We need the front cap of a robot's shoulder drive. It holds the output bearing's outer ring in the gear housing and keeps the gear's grease in.

Distances run rearward from the output hub's front face, where the arm's link lies.
- Hub rim: Ø43, from 0 to 4 mm, turning at up to 45°/s.
- Bearing: starts at 4 mm. The outer ring is Ø51, bore 45.6, 5 mm wide but up to 0.12 narrow, and rests on a shoulder at 9 mm. The inner ring turns.
- Housing: collar Ø55 from 4.15 to 7.5 mm, then a face. It is a hexagon, 72 across flats and Ø76 over the corners, with twelve M3 threads on a 68 mm circle, 15° to each side of every corner.

An arm held out sideways tilts the bearing with 6 N m. Indoor use. Forty a year.

The cap must press on the outer ring alone, however narrow that ring comes. So its edge ends at 7.35 mm, 0.15 short of the housing; a ring 0.12 narrow still gets clamped before the faces meet. A relief out to Ø47, 0.3 deep, keeps the contact outside the ring's Ø45.6 bore, and so off the turning inner ring.

A Ø55.03 recess centres it on the collar. The Ø43.4 bore clears the hub rim by 0.2 all round. Behind it a Ø45.6 groove holds an O-ring of 1.5 mm cord in a 1.3 mm gap, a squeeze of 13 %.

The flange lies 3 mm behind the Ø60 nose, so M3 cap heads end level with the nose, 1 mm clear of the link. The tilt loads the worst screw with only 4 × 6 / (12 × 0.068) = 29 N.

All working faces are round and the outline is a hexagon, so I turn it from aluminium hexagon bar and drill it.

CAD program (FreeCAD, mm):

```python
"""Pitch bearing cap. Centred on the housing's collar, it clamps the output bearing's outer ring and holds the O-ring that keeps the gear's grease in."""

import math
import FreeCAD as App
import Part
from FreeCAD import Vector

CLEAR = {2: 2.2, 2.5: 2.9, 3: 3.4, 4: 4.5, 5: 5.5, 6: 6.6, 8: 9}
LEAD_IN = 0.4
NOSE_Z = 1
FLANGE_Z = 4
CAP_END = 7.5
TIES = 6
PITCH_CAP_SCREWS = 12
SPIGOT_PLAY = 0.03
CAP_GAP = 0.15
SEAL_GLAND = 1.3
SEAL_Z = 1.8
d, flats, nose, collar, tie, tie_pcd = 76, 72, 60, 55, 3, 68
bearing = (40, 51)
Z = Vector(0, 0, 1)


def ring(pcd, count, z=0, start=0):
    angles = [math.radians(start + k * 360 / count) for k in range(count)]
    return [Vector(pcd / 2 * math.cos(a), pcd / 2 * math.sin(a), z) for a in angles]


def lathe(*corners):
    """Half section of a turned piece from (diameter, z) or (diameter, z, chamfer)."""
    # Drawn on +Y, so that the seam of the turned piece falls on a flat of the hexagon
    spots, points = [Vector(0, c[0] / 2, c[1]) for c in corners], []
    for k, (corner, spot) in enumerate(zip(corners, spots)):
        sides = (spots[k - 1], spots[(k + 1) % len(spots)])
        points += [spot + (side - spot).normalize() * corner[2] for side in sides] if len(corner) > 2 else [spot]
    return Part.Face(Part.makePolygon(points + points[:1]))


def drilled(shape, places, d, depth):
    return shape.cut([Part.makeCylinder(d / 2, depth, place, -Z) for place in places])


def cap_screws(count, z):
    """Six stand in the hexagon's corners, twelve to both sides of them."""
    return ring(tie_pcd, count, z, 0 if count == TIES else 180 / count)


def hexagon():
    corners = ring(flats / math.cos(math.radians(30)), 6, -200)
    return Part.Face(Part.makePolygon(corners + corners[:1])).extrude(Z * 400)


screws = PITCH_CAP_SCREWS

bore, gland, end = bearing[0] + 3.4, bearing[0] + 3 + 2 * SEAL_GLAND, CAP_END - CAP_GAP
recess, relief = collar + SPIGOT_PLAY, bearing[1] - 4
half = lathe((bore, NOSE_Z), (nose, NOSE_Z, LEAD_IN), (nose, FLANGE_Z), (d, FLANGE_Z, LEAD_IN), (d, end, LEAD_IN), (recess, end, LEAD_IN),
             (recess, FLANGE_Z), (relief, FLANGE_Z), (relief, FLANGE_Z - 0.3), (gland, FLANGE_Z - 0.3), (gland, SEAL_Z), (bore, SEAL_Z))
cap = half.revolve(Vector(0, 0, 0), Z, 360)
cap = cap.common(hexagon())
cap = drilled(cap, cap_screws(screws, CAP_END), CLEAR[tie], CAP_END)

result = cap.removeSplitter()
Part.show(result)
```
